Under each arm of a classroom drone, one piece must serve as landing leg and hide the motor's wires. Datum: the beam's underside; s runs outward from the fuselage's outer pin (mm). The floor is 14 below.

- Beam: 7.8 wide and high, s −11.9 to 27.9, with a free 4.9 pin hole at s 8.
- Motor holder: round, 12.6 across, axis s 35. Its underside is level with the beam's and open inside 9.9. In it, a shelf 1.2 thick begins at s 36.1, with its top 3 up. Over the shelf stands the motor: its rim is 4 up, and its end cap, 9 across, lies inside the rim at 4.4 up.
- Two leads, 0.8 across, come down at s 33, pass the hole at s 8 and leave at the inner end.
- Pupils press it on from below and pull it off by hand.
- Landing on this foot alone: 4.3 N upward.
- Hard indoor floors; 80,000 a year.

Leg, duct and cover fit in one thin moulding, and ABS stands knocks and can flex in a snap.

The tray has a 1 mm floor and a 1.2 mm duct for the 0.8 leads. Short ribs carry the beam and leave a 4 mm lane between them. Walls reach 1 mm up the beam's sides to locate it.

A 5.1 mm peg presses into the 4.9 hole. Its cross slot, 1.7 wide, makes four prongs and lets both leads through side by side.

At the round end a hook laps the shelf by 0.4 mm, with a 45° ramp for pulling off. It strains by about 3 % as it snaps, which is high for ABS, so repeated fitting must be tested. A window under the barb lets the mould form it without a slide.

The foot is a drafted shell 10.6 mm wide, outboard of the motor's axis for a wide stance. Five ribs under the holder's rim take the landing. One alone would see 4.3 / 1.26 = 3.4 MPa.

CAD program (CadQuery, mm):

```python
"""Leg tray. x is the brief's s; z = 0 is the tray's underside, 2.2 below the beam's."""

import math
import cadquery as cq

PITCH = 8
BEAM_W, BEAM_H = 7.8, 7.8
DRAFT, WALL_DRAFT = 0.6, 1
SHUT_OFF = 3  # the lean of an opening's edges where the mould's halves shut on each other
ARM = 35
BEAM_HOLES = [k * PITCH for k in range(-1, 4)]
PEG_S = BEAM_HOLES[2]
BEAM_Z = 14
SLEEVE_D = 12.6
RECESS_D = 9.92
SHELF_Z = 1.8
SHELF_T = 1.2
SHELF_X = 1.1
TRAY_WALL, TRAY_PLAY, TRAY_FLOOR, DUCT_H, TRAY_H = 0.95, 0.1, 1, 1.2, 3.2
TRAY_Z = BEAM_Z - DUCT_H - TRAY_FLOOR
TRAY_W, TRAY_CUP_D = BEAM_W + 2 * (TRAY_WALL + TRAY_PLAY), SLEEVE_D + 2 * (TRAY_WALL + TRAY_PLAY)
TRAY_RIBS = [start + 2.2 * k for start in (-7.5, 16.5) for k in range(4)]
TRAY_RIB_W, TRAY_RIB_IN, NOTCH_W = 1, 2, 2.4
CUP_RIBS = (0, 60, -60, 120, -120)
PEG_D, PEG_SLOT, PEG_H = 5.1, 1.7, 6.9  # its prongs spring in by 0.1 each in the pin hole
FOOT_W, FOOT_OUT, FOOT_DEPTH, FOOT_TIP, FOOT_WALL, FOOT_R, FOOT_DRAFT = 10.6, 8.2, 4.4, 2.4, 1.1, 12, 2
HOOK_T, HOOK_W, HOOK_BARB, HOOK_TIP, WINDOW_L = 0.9, 4.4, 0.5, 1.1, 1.6  # width and window at the tray's underside


def tan(angle):
    return math.tan(math.radians(angle))


def level(z):
    return cq.Workplane("XY", origin=(0, 0, z))


def span(z, xs, ys):
    """A rectangle between two values of each coordinate."""
    return level(z).center(sum(xs) / 2, sum(ys) / 2).rect(xs[1] - xs[0], ys[1] - ys[0])


def tray_outline(z, inset):
    half, cup, r = TRAY_W / 2 - inset, TRAY_CUP_D / 2 - inset, 1 + inset
    # centre of the fillet between the straight side and the cup
    dx, dy = -math.sqrt((cup + r) ** 2 - (half + r) ** 2), half + r
    x, y = ARM + dx * cup / (cup + r), dy * cup / (cup + r)
    return (
        level(z)
        .moveTo(BEAM_HOLES[0], -half)
        .lineTo(ARM + dx, -half)
        .tangentArcPoint((x, -y), relative=False)
        .threePointArc((ARM + cup, 0), (x, y))
        .tangentArcPoint((ARM + dx, half), relative=False)
        .lineTo(BEAM_HOLES[0], half)
        .threePointArc((BEAM_HOLES[0] - half, 0), (BEAM_HOLES[0], -half))
        .close()
    )


def foot_outline(z, inset):
    half, tip, r = FOOT_W / 2 - inset, FOOT_R - inset, 2 - inset
    back, centre = ARM + 1 - inset, ARM + FOOT_OUT - FOOT_R
    # centre of the fillet between the straight side and the tip
    dx, dy = math.sqrt((tip - r) ** 2 - (half - r) ** 2), half - r
    x, y = centre + dx * tip / (tip - r), dy * tip / (tip - r)
    return (
        level(z)
        .moveTo(back, -half)
        .lineTo(centre + dx, -half)
        .tangentArcPoint((x, -y), relative=False)
        .threePointArc((centre + tip, 0), (x, y))
        .tangentArcPoint((centre + dx, half), relative=False)
        .lineTo(back, half)
        .close()
    )


def hook_taper():
    """The hook and its window narrow upward together, from the tray's underside."""
    x = ARM + SHELF_X - 0.1
    return span(0, (x - 2 * HOOK_T, x + WINDOW_L), (-HOOK_W / 2, HOOK_W / 2)).extrude(BEAM_H, taper=SHUT_OFF)


def hook_window():
    """The room under the hook's barb, through the tray's floor. Its roof is the 45 degree ramp by which the tray pulls off."""
    x, catch = ARM + SHELF_X - 0.1, TRAY_FLOOR + DUCT_H + SHELF_Z + SHELF_T - 0.1
    top = catch / (1 - tan(DRAFT))
    room = (
        cq.Workplane("XZ")
        .polyline([(x, 0), (x + 2 * WINDOW_L, 0), (x + 2 * WINDOW_L, catch + 2 * WINDOW_L), (x + top * tan(DRAFT), top)])
        .close()
        .extrude(HOOK_W, both=True)
    )
    return hook_taper().intersect(room)


def lead_notch():
    """The leads' way out of the tray's inner end; it is formed from above, and widens upward from the floor."""
    flare = TRAY_H * tan(SHUT_OFF)
    return span(
        TRAY_FLOOR + TRAY_H,
        (BEAM_HOLES[0] - TRAY_W / 2 - 1 - flare, BEAM_HOLES[0] + flare),
        (-NOTCH_W / 2 - flare, NOTCH_W / 2 + flare),
    ).extrude(-TRAY_H, taper=SHUT_OFF)


seat, toe = TRAY_FLOOR + DUCT_H, ARM + FOOT_OUT
foot = foot_outline(TRAY_H, 0).extrude(-TRAY_H - TRAY_Z, taper=FOOT_DRAFT)
foot = foot.cut(foot_outline(-TRAY_Z, FOOT_WALL + 0.4).extrude(TRAY_Z, taper=DRAFT))
foot = foot.cut(  # the cheeks run out toward the tip
    cq.Workplane("XZ")
    .polyline([(ARM - 2, 0), (ARM - 2, -TRAY_Z), (toe - FOOT_TIP - 0.5, -TRAY_Z), (toe - FOOT_DEPTH, 0)])
    .close()
    .extrude(FOOT_W, both=True)
)

tray = tray_outline(TRAY_H, 0).extrude(-TRAY_H, taper=WALL_DRAFT)
tray = tray.faces("<Z").edges().fillet(0.5)
tray = tray.union(foot)
tray = tray.cut(tray_outline(TRAY_H, TRAY_WALL).extrude(TRAY_FLOOR - TRAY_H, taper=DRAFT))

# ribs that carry the beam and guide the leads
tray = tray.union(
    level(TRAY_FLOOR)
    .pushPoints([(s, side * (TRAY_RIB_IN + 1)) for s in TRAY_RIBS for side in (1, -1)])
    .rect(TRAY_RIB_W, 2)
    .extrude(DUCT_H)
)
# ribs that take the landing load from the holder's rim
cup_rib = span(
    TRAY_FLOOR,
    (ARM + RECESS_D / 2, ARM + TRAY_CUP_D / 2 - TRAY_WALL / 2),
    (-TRAY_RIB_W / 2, TRAY_RIB_W / 2),
).extrude(DUCT_H)
for angle in CUP_RIBS:
    tray = tray.union(cup_rib.rotate((ARM, 0, 0), (ARM, 0, 1), angle))
tray = tray.cut(lead_notch())

tray = tray.union(level(TRAY_FLOOR).center(PEG_S, 0).circle(PEG_D / 2).extrude(DUCT_H + PEG_H))
tray = tray.faces(">Z").edges().chamfer(0.3)
# the cross slot makes four prongs; the leads run through it
slot = (
    level(seat + PEG_H)
    .center(PEG_S, 0)
    .rect(PEG_D + 1, PEG_SLOT + 2 * (DUCT_H + PEG_H) * tan(DRAFT))
    .extrude(-DUCT_H - PEG_H, taper=DRAFT)
)
for angle in (0, 90):
    tray = tray.cut(slot.rotate((PEG_S, 0, 0), (PEG_S, 0, 1), angle))

face, catch = ARM + SHELF_X - 0.1, seat + SHELF_Z + SHELF_T
hook = (  # hook for the holder's shelf
    cq.Workplane("XZ")
    .polyline([
        (face - HOOK_T - 0.1, TRAY_FLOOR),
        (face + HOOK_BARB, TRAY_FLOOR),
        (face + HOOK_BARB, catch + HOOK_BARB),
        (face - 0.1, catch + HOOK_TIP),
        (face - HOOK_T, catch + HOOK_TIP),
    ])
    .close()
    .extrude(HOOK_W / 2, both=True)
    .intersect(hook_taper())
)
tray = tray.union(hook).cut(hook_window())

result = tray
```
